Current for the etch chamber's magnet coils comes in through a round 7-pin socket. It must hang under the chamber body and face outward, so that the plug goes in horizontally. We need the part that carries it, 200 a year.

Datum: the body's flat underside is z = 0, the back of the socket's flange is x = 0 with x running inward, and the socket's axis is y = 0.
- **Socket:** axis at z = -27 mm. The flange is 31 mm square and 2 mm thick, with four 3.4 mm holes on a 24.6 mm square. Its barrel, 22 mm across, reaches 10 mm inward, and soldered leads leave from its end.
- **Body:** two M4 threads at x = 17 mm, y = ±12 mm, open from below.

Take 50 N of push or pull on the plug. The body can reach 80 °C. No process gas gets here.

An angle of 3.04 mm 5052-H32 sheet joins a vertical socket face to a horizontal body face with a single bend. It is laser-cut and folded with an inside radius of one thickness, and left bare, since it stays in dry air.

The part is 40 mm wide. Its upright leg reaches 45 mm down, past the socket's flange, and the other leg runs 25 mm inward. A 23 mm hole gives the barrel 0.5 mm all round. The four M3 threads are cut straight into the sheet, where 3 mm gives six turns, so no nuts get in the way of the leads.

The M4 holes lie 17 mm behind the face. The barrel ends at 10 mm, so a key reaches the screws from below.

A 50 N pull acts 25.5 mm below the upper leg: 1.28 N m. Across the screw holes, where 31 mm of width is left, that is 27 MPa.

The part in FreeCAD (millimetres):

```python
"""Socket bracket.

The origin lies on the chamber's axis, in the body's underside: the brief's x = 0, y = 0 is x = -165, y = 85 here.
"""

import math
import FreeCAD as App
import Part
from FreeCAD import Vector

X, Z = Vector(1, 0, 0), Vector(0, 0, 1)
BOTH = (-1, 1)
THICK = 3.04
MAGNET_SOCKET_AT = (-165, 85, -27)
SOCKET_BRACKET_SCREWS = [(-148, 73), (-148, 97)]
SOCKET_PITCH = 24.6
CLEARANCE = {3: 3.4, 4: 4.5, 5: 5.5, 6: 6.6, 8: 9, 10: 11}


def drill(shape, d, places, way, depth):
    return shape.cut([Part.makeCylinder(d / 2, depth, at, way) for at in places])


def tap(shape, thread, places, way, depth):
    return drill(shape, thread, places, way, depth)


def clear(shape, thread, places, way, depth):
    """Clearance holes."""
    return drill(shape, CLEARANCE[thread], places, way, depth)


def folded(x, bottom, length, t, y, width):
    """Sheet bent down from z = 0 at x, with an inside radius of one thickness."""
    def bend(r):
        """The start, middle and end of the bend at radius r."""
        c = Vector(x + 2 * t, y, -2 * t)
        s = r * math.sqrt(0.5)
        return c + Vector(-r, 0, 0), c + Vector(-s, 0, s), c + Vector(0, 0, r)

    outer, inner = bend(2 * t), bend(t)
    foot_out, foot_in = Vector(x, y, bottom), Vector(x + t, y, bottom)
    end_out, end_in = Vector(x + length, y, 0), Vector(x + length, y, -t)
    section = Part.Wire([
        Part.makeLine(foot_out, outer[0]),
        Part.Arc(*outer).toShape(),
        Part.makeLine(outer[2], end_out),
        Part.makeLine(end_out, end_in),
        Part.makeLine(end_in, inner[2]),
        Part.Arc(*reversed(inner)).toShape(),
        Part.makeLine(inner[0], foot_in),
        Part.makeLine(foot_in, foot_out),
    ])
    return Part.Face(section).extrude(Vector(0, width, 0))


def make_socket_bracket():
    x, y, z = MAGNET_SOCKET_AT
    bracket = folded(x, z - 18, 25, THICK, y - 20, 40)
    bracket = clear(bracket, 4, [Vector(a, b, 0) for a, b in SOCKET_BRACKET_SCREWS], -Z, THICK)
    bracket = drill(bracket, 23, [Vector(x, y, z)], X, THICK)
    corners = [Vector(x, y + a * SOCKET_PITCH / 2, z + b * SOCKET_PITCH / 2) for a in BOTH for b in BOTH]
    return tap(bracket, 3, corners, X, THICK)


result = make_socket_bracket()
Part.show(result)
```
